The hollow iron arm of a washed-down robot has two round openings left over from casting. Each needs a permanent closure.

The opening is bored to 90 mm through a wall 13 mm thick, with a 0.8 mm lead-in at the outer face. Take that machined face as datum. Behind the wall is empty space.

Water must never get in. The arm is otherwise airtight and a gearbox warms it, so assume the air inside heats by 60 K and pushes outward on the closure. Nobody will need to open it again. It is painted with the arm. We build 200 of these a year.

Air heated by 60 K gains about 0.2 bar. On a 90 mm opening that is some 130 N, enough to walk out a plug held only by its O-ring. So the plug does two jobs on two separate lands.

The inner part slides in with 0.16 mm of clearance on diameter and carries a 3 mm O-ring in a groove that leaves it 2.4 mm under the bore, a 20% squeeze. Behind it, a 3.5 mm land is 0.09 mm larger than the bore and is pressed in. The ring enters first, past the lead-in, and the press fit follows.

A 96 mm flange, 2 mm thick, stops the plug on the datum face. The other 11 mm stay inside the 13 mm wall.

Aluminium 6061, turned from a slice of bar, expands more than iron, so the grip tightens as the arm warms.

The model, in CadQuery:

```python
"""Core plug."""

import cadquery as cq

LEAD = 0.8  # lead-in of bores and spigots
GROOVE_3 = 2.4
CORE_HOLE_R = 45
CORE_PLUG_GROOVE, CORE_LAND_R = (CORE_HOLE_R - GROOVE_3, -8, -4), CORE_HOLE_R + 0.045  # the land behind the O-ring is pressed in, against the air that warms in the arm
CORE_PLUG = [(0, -11), (CORE_HOLE_R - 0.08 - LEAD, -11), (CORE_HOLE_R - 0.08, -11 + LEAD), (CORE_HOLE_R - 0.08, CORE_PLUG_GROOVE[2]),
             (CORE_LAND_R, CORE_PLUG_GROOVE[2] + 0.5), (CORE_LAND_R, 0),
             (CORE_HOLE_R + 3, 0), (CORE_HOLE_R + 3, 2 - 1), (CORE_HOLE_R + 3 - 1, 2), (0, 2)]

floor, start, end = CORE_PLUG_GROOVE
groove = cq.Workplane("XY", origin=(0, 0, start)).circle(floor + 10).circle(floor).extrude(end - start)

result = (
    cq.Workplane("XZ")
    .polyline(CORE_PLUG)
    .close()
    .revolve(360, (0, 0, 0), (0, 1, 0))
    .cut(groove)
)
```
